The operator's monitor and keyboard hang on a swinging arm beside a packing cell. This piece carries the arm's upright pivot on the cell's leg.

Datum: the pivot axis, at the level of the face on which the arm's friction disc lies.

- The leg's flat face is 39 mm from the axis and 74 wide. It has four M6 rivet nuts, 25 mm to each side, 51 above and 50 below the datum.
- Pivot pin: 25 mm, with a nut and a 35 mm washer underneath.
- Friction disc: 54 mm across. The arm's end above it has a radius of 28.
- An 8 mm hardened pin, pressed in 20 from the axis and 11 degrees to the rear of straight out, limits the swing.
- A cable grommet on the leg starts 64 below the datum.
- Load: 150 N at 530 from the axis, plus a 10 kg console at about 300.
- 20 a year.

With the arm straight out, the leg's face sees 150 N x 0.57 m plus 98 N x 0.34 m, about 119 Nm. That pulls the upper two screws with roughly 1 kN together.

The piece is an upright plate, 70 x 123 mm, with a 32 mm thick shelf for the pivot. The plate is 8 mm thick, which leaves 3 mm to the arm's turning end, and it stops 2 mm above the grommet. Its weakest section lies just above the shelf: 1 kN x 51 mm bends it to about 70 MPa, a quarter of 6061-T6's yield strength.

The shelf's 46 mm wide flat supports most of the friction disc. Its outer corners are rounded at 24 mm, as people pass there. Pivot bore and stop hole are reamed through it.

For 20 a year it is milled from one block. A weldment would save metal, but it would distort and the bore would need machining afterwards anyway.

The part in FreeCAD (millimetres):

```python
"""Wall bracket. The pivot is the z axis; z is the height above the floor."""

import FreeCAD as App
import Part
from FreeCAD import Vector
from math import cos, radians, sin

WIDTH = 1340
WALL_W, WALL_T, WALL_Z, WALL_TOP = 70, 8, 1185, 1308
WALL_SCREWS = [(y, z) for y in (-25, 25) for z in (1197, 1298)]
KNEE_Z, KNEE_H, KNEE_L, KNEE_R = 1215, 32, 76, 24
PIVOT_X = -709
LINK_WAY = 169
BARREL_D = 56
STOP_R = 20
STOP_D = 8
PIVOT_D = 25
CLEAR = {3: 3.4, 4: 4.5, 5: 5.5, 6: 6.6, 8: 9, 10: 11, 12: 13.5}
X, Z = Vector(1, 0, 0), Vector(0, 0, 1)


def polar(radius, angle, z=0):
    return Vector(radius * cos(radians(angle)), radius * sin(radians(angle)), z)


def holes(diameter, points, way, depth):
    return [Part.makeCylinder(diameter / 2, depth, Vector(p), way) for p in points]


def slab(width, height, radius, x0, x1, z0):
    box = Part.makeBox(x1 - x0, width, height, Vector(x0, -width / 2, z0))
    return box.makeFillet(radius, [e for e in box.Edges if e.BoundBox.XLength > 1])


WALL_X = -WIDTH / 2 - PIVOT_X

wall = slab(WALL_W, WALL_TOP - WALL_Z, 5, WALL_X - WALL_T, WALL_X, WALL_Z)
knee = slab(BARREL_D, KNEE_H, 5, WALL_X - KNEE_L, WALL_X, KNEE_Z)
for side in (-1, 1):
    nose, edge = WALL_X - KNEE_L, side * BARREL_D / 2
    corner = Vector(nose, edge, KNEE_Z)
    start = Vector(nose, edge - side * KNEE_R, KNEE_Z)
    end = Vector(nose + KNEE_R, edge, KNEE_Z)
    bend = KNEE_R * (1 - cos(radians(45)))
    middle = Vector(nose + bend, edge - side * bend, KNEE_Z)
    outline = Part.Wire([
        Part.LineSegment(corner, start).toShape(),
        Part.Arc(start, middle, end).toShape(),
        Part.LineSegment(end, corner).toShape(),
    ])
    knee = knee.cut(Part.Face(outline).extrude(Z * KNEE_H))

part = wall.fuse(knee).removeSplitter()
cuts = holes(CLEAR[6], [(WALL_X, y, z) for y, z in WALL_SCREWS], -X, WALL_T)
cuts += holes(PIVOT_D, [(0, 0, KNEE_Z)], Z, KNEE_H)
cuts += holes(STOP_D, [polar(STOP_R, LINK_WAY, KNEE_Z)], Z, KNEE_H)
for hole in cuts:
    part = part.cut(hole)

result = part.removeSplitter()
Part.show(result)
```
